- Job: the fixed abutment for a track tensioner's recoil spring, inside the track beam of a small excavator.
- Datum: the spring's axis, at the face where the tensioner seats.
- The tensioner ends in a 36 mm round shoulder with an M16 stud, which reaches 32.7 mm past the seat. A self-locking nut 19.6 mm high goes on it.
- The beam's side plates are 4.76 mm thick and 100.5 mm apart inside, central on the axis. Its top plate lies 61.2 mm above the axis. A weld bead runs along both upper inside corners.
- A track roller of 110 mm diameter turns close behind: its centre is 71 mm past the seat and 63 mm below the axis.
- Load: 14 kN constantly, 23 kN at full recoil, along the axis.
- Mud and water get in.
- 40 a year.

The stop must pass 23 kN from the tensioner's shoulder into the beam without touching the roller. A flat plate welded to both sides and the top does this, cut by laser from S355.

It is 12.7 mm thick. The beam's 4.76 mm side plates are too thin to keep its ends from turning, so it is taken as a strip that rests on both sides. It sees 23 kN × 100.5 / 4 = 578 N·m on 2,116 mm³ beside the hole, or 273 MPa. S355 yields at 355 MPa, 1.3 times as much. That thickness also leaves 20 mm of stud for the 19.6 mm nut; a thicker plate would cost the nut its full grip.

The plate fills the beam's width and reaches up to the top plate. Its upper corners are cut off by 10 mm to clear the weld beads. The lower edge ends 35 mm below the axis, where the roller curves away and leaves about 10 mm. The stud's hole is 17.5 mm.

CAD program (build123d, mm):

```python
"""Spring stop."""

import math
from build123d import *

T5 = 4.76
T13 = 12.7
CLEAR = {3: 3.4, 4: 4.5, 5: 5.5, 6: 6.6, 8: 9, 10: 11, 12: 13.5, 16: 17.5}
AXLE_Z = 154
BEAM_W = 110
BEAM_TOP = 220
BEAM_IN = BEAM_W - 2 * T5


def polar(r, angle, about=(0, 0)):
    return (about[0] + r * math.cos(math.radians(angle)), about[1] + r * math.sin(math.radians(angle)))


def heading(a, b):
    return math.degrees(math.atan2(b[1] - a[1], b[0] - a[0]))


def face_of(arcs):
    """A face from arcs (start, middle, end), each tied to the next by a straight line."""
    edges = []
    for (a, m, b), (following, _, _) in zip(arcs, arcs[1:] + arcs[:1]):
        if math.dist(a, b) > 1e-6:
            edges.append(Edge.make_three_point_arc(a, m, b))
        if math.dist(b, following) > 1e-6:
            edges.append(Edge.make_line(b, following))
    face = Face(Wire(edges))
    return face if face.normal_at().Z > 0 else -face


def turn_at(a, p, b):
    return (heading(p, b) - heading(a, p) + 180) % 360 - 180


def rounded(*corners):
    """A polygon; a corner (x, y, r) is rounded."""
    arcs = []
    for a, p, b in zip(corners[-1:] + corners[:-1], corners, corners[1:] + corners[:1]):
        r, turn = p[2] if len(p) > 2 else 0, turn_at(a, p, b)
        half = math.radians(turn / 2)
        run, inward = r * abs(math.tan(half)), heading(a, p) + turn / 2 + math.copysign(90, turn)
        arcs.append((polar(run, heading(p, a), p), polar(r / math.cos(half) - r, inward, p), polar(run, heading(p, b), p)))
    return face_of(arcs)


def both_sides(half):
    """The corners of an outline that is symmetric about the sketch's upright axis, from its right half."""
    return [*half, *((-p[0], *p[1:]) for p in reversed(half))]


def discs(spots, d, mode=Mode.SUBTRACT):
    with Locations(*spots):
        Circle(d / 2, mode=mode)


def across_beam(low):
    """The outline of a plate inside the beam, measured from the spring's axis; its upper corners clear the beam's welds."""
    top = BEAM_TOP - T5 - AXLE_Z
    return rounded(*both_sides([(BEAM_IN / 2, low), (BEAM_IN / 2, top - 10), (BEAM_IN / 2 - 10, top)]))


with BuildPart() as stop:
    with BuildSketch(Plane.YZ):
        add(across_beam(-35))
        discs([(0, 0)], CLEAR[16])
    extrude(amount=T13)

result = stop.part
```
